Inside a dust-collecting tower, a plastic hood turns the dirty air upward, and the tower's flat base forms its floor. Seal the hood to the base.

The hood's foot is a rectangle of 112.8 × 36.8 mm outside with a 2 mm wall. Taken in order round it, the corner radii are 6, 2.4, 30 and 6 mm. Screwed down on fixed stops, the foot stands 1.4 mm above the base.

Inside the hood, a locating rib 3 mm high follows the same outline, 2.15 mm in from the hood's outer face. Three screw posts stand outside that face: two at 2.5 mm from it, and one beside the 30 mm corner at 4.4 mm.

The fan sucks with up to 18 kPa for some seconds at a time, and grit passes over the joint. The seal is fitted by hand before the hood. Yearly quantity: 100,000.

With the gap fixed at 1.4 mm by the stops, thickness is the main choice. Foam of 2 mm is squeezed by 30 %, enough to follow an uneven base, and the screws can't crush it further. It must be closed-cell foam, such as EPDM: squeezed so little, open-cell foam would let air through at 18 kPa.

The frame's inner edge fits round the locating rib with 0.05 mm to spare, so the rib places it without a jig. The rib also stands between the foam and the stream of grit. Outward, the band runs 1 mm past the hood's wall, which makes it 3.1 mm wide. The whole foot bears on foam even if the hood sits slightly off, and the screw posts stay at least 1.5 mm clear.

It is die-cut from flat sheet and glued to the base.

CAD program (CadQuery, mm):

```python
"""Elbow gasket."""

import cadquery as cq

RISER_AT = (-76, 216)
RISER_W = 32


def elbow_plan(inset=0.0):
    x, y, half = *RISER_AT, RISER_W / 2 + 2.4 - inset
    return (
        cq.Workplane("XY", origin=(x - half, y - half, 0))
        .box(2 * half - x, 2 * half, 2, centered=False)
        .edges("|Z and <X").fillet(6 - inset)
        .edges("|Z and >X and <Y").fillet(2.4 - inset / 2)
        .edges("|Z and >X and >Y").fillet(30 - inset)
    )


gasket = elbow_plan(-1).cut(elbow_plan(2.1))

result = gasket
```
